A chiming watch needs a piece that reads the quarter off a stepped cam and strikes up to three high blows, 20 a year. The datum is its pivot, angles anticlockwise from 3 o'clock. It is pressed on a sleeve 1.02 across. The cam's axis is 4.65 mm away at 7 degrees; the reading tip rests at radius 3.5, 67 degrees, and drops clockwise by 35.1, 39.2, 43.3 or 47.5. A hammer's hook rests with its tip at radius 7.39, 95 degrees. A tooth draws it 0.15 anticlockwise and out to radius 7.5, where it must be let go as the piece returns through 46.1, 42.0 and 37.8. An 18-tooth pinion of module 0.15 lies 5.1 away at 92 degrees. A 0.51 pin, swinging at radius 5.45 about x -3.99, y -0.66, starts from x 0.31, y 2.70 and must turn the piece 2.4 times as far as itself. A blade spring presses beside the pivot. The piece carries a 0.51 pin at radius 2.8, 145 degrees.

Everything lies in one plane, so this is a single 0.2 thick sheet of stainless spring steel, laser-cut and polished.

A 50-tooth sector fits the 5.1 between centres: 0.15 x 34. It spans 82.8 to 147.6 degrees, which covers the 47.5 degree drop with more than a tooth to spare at each end.

Three saw teeth, 0.28 deep and 4.14 degrees apart, let go of the hook at the three angles asked. The feeler tapers to 0.1 and curves along its own path, so that it slides past the cam's high step.

A straight spoke would let the ratio to the returning pin drift. I lay the spoke's edge along the pin's path as seen from the turning piece, which holds it near 2.4. A round heel, 0.45 off centre at the hub, gives the blade spring its lever. A thin bow carries the teeth and runs on to 219 degrees. That tail was meant as a counterweight, but it hangs on the heavy side: the piece is not poised, and its centre of mass lies nearly 3 mm from the pivot. At some 25 mg its weight turns it with up to 0.0007 N mm, so the blade spring must always press on the heel, at a lever of 0.4 mm, with more than 0.002 N. The bow should end at 180 degrees, which takes off about a sixth of that turning moment; the spring must bear the rest.

The model, in CadQuery:

```python
"""Quarter rack. Its three teeth give the high blows of the quarters, and its pin gathers the minute rack.
The curved spoke is shaped so that the gathering pin moves it in step with the strike arbor."""

from math import acos, asin, atan2, cos, degrees, dist, pi, radians, sin, tan
import cadquery as cq


def polar(r, angle, c=(0, 0)):
    return c[0] + r * cos(radians(angle)), c[1] + r * sin(radians(angle))


def bearing(a, b):
    return degrees(atan2(b[1] - a[1], b[0] - a[0]))


def swung(p, c, angle):
    return polar(dist(c, p), bearing(c, p) + angle, c)


MODULE, PRESSURE, BACKLASH = 0.3, radians(20), 0.02
FINE = 0.15
P6 = (6, 0.4, MODULE)
SECTOR = (40, -0.4, MODULE)
QUARTER_PINION = (18, 0, FINE)
QUARTER_SECTOR = (50, 0, FINE)


def tip(gear):
    return gear[2] * (gear[0] / 2 + gear[1] + (0.8 if gear[0] < 9 else 1))


def root(gear):
    return gear[2] * (gear[0] / 2 + gear[1] - 1.25)


def apart(a, b):
    return a[2] * ((a[0] + b[0]) / 2 + a[1] + b[1])


LEAF_T = 0.2
PIN_D = 0.5
SEAT = 1
O = (0, 0)
RACK = (-8.6, -1.2)
RACK_SPRING = (-8.6, -6.3)
STRIKE = polar(apart(SECTOR, P6), 56.5, RACK)
QUARTER = polar(apart(QUARTER_SECTOR, QUARTER_PINION), -88, STRIKE)  # the post of the quarter and minute racks
RACK_RATIO, QUARTER_RATIO = SECTOR[0] / P6[0], QUARTER_SECTOR[0] / QUARTER_PINION[0]
STRIKE_LEAD, BLOW, SPARE = 16, 5.75, 0.65  # the arbor's degrees after the last blow, and from blow to blow; how far, in blows, a feeler stops behind a tooth
QUARTER_BLOWS, HOUR_BLOWS = ([STRIKE_LEAD + BLOW * (first + k) for k in range(count)] for first, count in ((14.5, 6), (21, 12)))
QUARTER_FALL = [(QUARTER_BLOWS[0] + BLOW * (2 * q - 1 + SPARE)) / QUARTER_RATIO for q in range(4)]
TEETH_R = 7.5
TOOTH_DEPTH = 0.28
BITE = 0.11
TRIP_SLANT = 36
HIGH_WAY = 95
DRAG = BITE / tan(radians(TRIP_SLANT))
FEELER_R = 0.05  # half the width of the feeler's tip
QUARTER_FEELER = QUARTER, polar(3.5, bearing(QUARTER, O) + QUARTER_FALL[-1] + 13, QUARTER)  # its pivot, and its tip at rest
SPOKE_WAY = 155
HEEL_R = 1.15
HEEL_OFF = 0.45
GATHERING_PIN, DRIVE_PIN = polar(5.45, 38, RACK), polar(2.8, SPOKE_WAY - 10.4, QUARTER)
RACK_BLADE_WAY = bearing(RACK_SPRING, QUARTER) - degrees(asin(0.95 / dist(RACK_SPRING, QUARTER)))


def dial():
    """A workplane in the dial's coordinates; the part's own origin lies at QUARTER."""
    return cq.Workplane("XY", origin=(-QUARTER[0], -QUARTER[1], 0))


def contour(*points):
    """A leaf inside the points; a pair (through, to) stands for an arc."""
    outline = dial().moveTo(*points[0])
    for p in points[1:]:
        outline = outline.threePointArc(*p) if isinstance(p[0], tuple) else outline.lineTo(*p)
    return outline.close().extrude(LEAF_T)


def disc(d, place):
    return dial().moveTo(*place).circle(d / 2).extrude(LEAF_T)


def bar(*knots):
    """A tapering arm with round ends through the knots (x, y, half width)."""
    arm = cq.Workplane("XY")
    for (*a, ra), (*b, rb) in zip(knots, knots[1:]):
        way, side = bearing(a, b), degrees(acos((ra - rb) / dist(a, b)))
        piece = contour(polar(ra, way + side, a), (polar(-ra, way, a), polar(ra, way - side, a)),
                        polar(rb, way - side, b), (polar(rb, way, b), polar(rb, way + side, b)))
        arm = arm.union(piece) if arm.vals() else piece
    return arm


def blade(width, start, through, end):
    """A curved strip through three points."""
    return dial().moveTo(*start).threePointArc(through, end).offset2D(width / 2).extrude(LEAF_T)


def sector(r0, r1, a0, a1, c=O):
    mid = (a0 + a1) / 2
    return contour(polar(r0, a0, c), polar(r1, a0, c), (polar(r1, mid, c), polar(r1, a1, c)), polar(r0, a1, c), (polar(r0, mid, c), polar(r0, a0, c)))


def teeth(gear, c=O):
    """Involute teeth, the first one on +x."""
    count, shift, module = gear
    pitch = module * count / 2
    base = pitch * cos(PRESSURE)
    low, high = root(gear), tip(gear)

    def flank(r, side, k):
        roll = acos(base / r)
        half = (module * (pi / 2 + 2 * shift * tan(PRESSURE)) - BACKLASH) / (2 * pitch) + tan(PRESSURE) - PRESSURE - tan(roll) + roll
        return polar(r, 360 * k / count + side * degrees(half), c)

    return contour(*[p for k in range(count) for p in (
        flank(low, -1, k), (flank((low + high) / 2, -1, k), flank(high, -1, k)),
        flank(high, 1, k), (flank((low + high) / 2, 1, k), flank(low, 1, k)))])


def finger(feeler, length, width):
    """The knots of a feeler's tapering end, length degrees long. Its inner edge follows its own path, so that it passes the snail's highest step."""
    pivot, end = feeler
    return [(*polar(dist(*feeler) - FEELER_R + w, bearing(*feeler) + length * k / 4, pivot), w) for k in range(5) for w in [FEELER_R + (width / 2 - FEELER_R) * k / 4]]


def striking_teeth(c, r, way, blows, ratio):
    """Saw teeth that let go of the trip at way, each as the strike arbor comes back to one of blows; ratio: of the arbor's turn to theirs."""
    drop, pitch = way + degrees(DRAG / r) * (1 if ratio > 0 else -1), BLOW / ratio
    return [polar(r - down, drop + blow / ratio + pitch * u, c) for blow in blows for down, u in ((TOOTH_DEPTH, -0.9), (0, -0.1), (0, 0), (TOOTH_DEPTH, 0))]


def rack_boss():
    """The hub, with a heel off centre on which the rack's spring presses."""
    return disc(1.9, QUARTER).union(disc(2 * HEEL_R, polar(HEEL_OFF, RACK_BLADE_WAY - 157, QUARTER)))


on = lambda r, a: polar(r, a, QUARTER)
blows = striking_teeth(QUARTER, TEETH_R, HIGH_WAY, QUARTER_BLOWS[1::2], QUARTER_RATIO)
track = [swung(swung(GATHERING_PIN, RACK, -turn / RACK_RATIO), QUARTER, turn / QUARTER_RATIO) for turn in (0, HOUR_BLOWS[0] / 2, HOUR_BLOWS[0])]

bow = contour(on(6.75, 128), *blows, (on(6.65, 154), on(6.05, 180)), (on(5.95, 200), on(6, 219)), on(5.7, 219), (on(5.4, 200), on(5.4, 180)),
              (on(5.95, 159), on(6.7, 143)), (on(6.75, 135), on(6.75, 128)))

result = (
    teeth(QUARTER_SECTOR, QUARTER)
    .intersect(sector(3.05, 4, 82.8, 147.6, QUARTER))
    .union(bar(*finger(QUARTER_FEELER, 13, 0.25), (*on(3.3, 86), 0.2)))
    .union(contour(on(3.1, 88), *track, QUARTER, on(2, 118), on(3.1, 104)))
    .cut(blade(PIN_D, *track))
    .union(bar((*QUARTER, 0.3), (*on(3.3, 150), 0.3), (*on(5.7, 170), 0.3)))
    .union(disc(1.1, DRIVE_PIN))
    .union(bow)
    .union(rack_boss())
    .cut(disc(SEAT, QUARTER))
    .cut(disc(PIN_D, DRIVE_PIN))
)
```
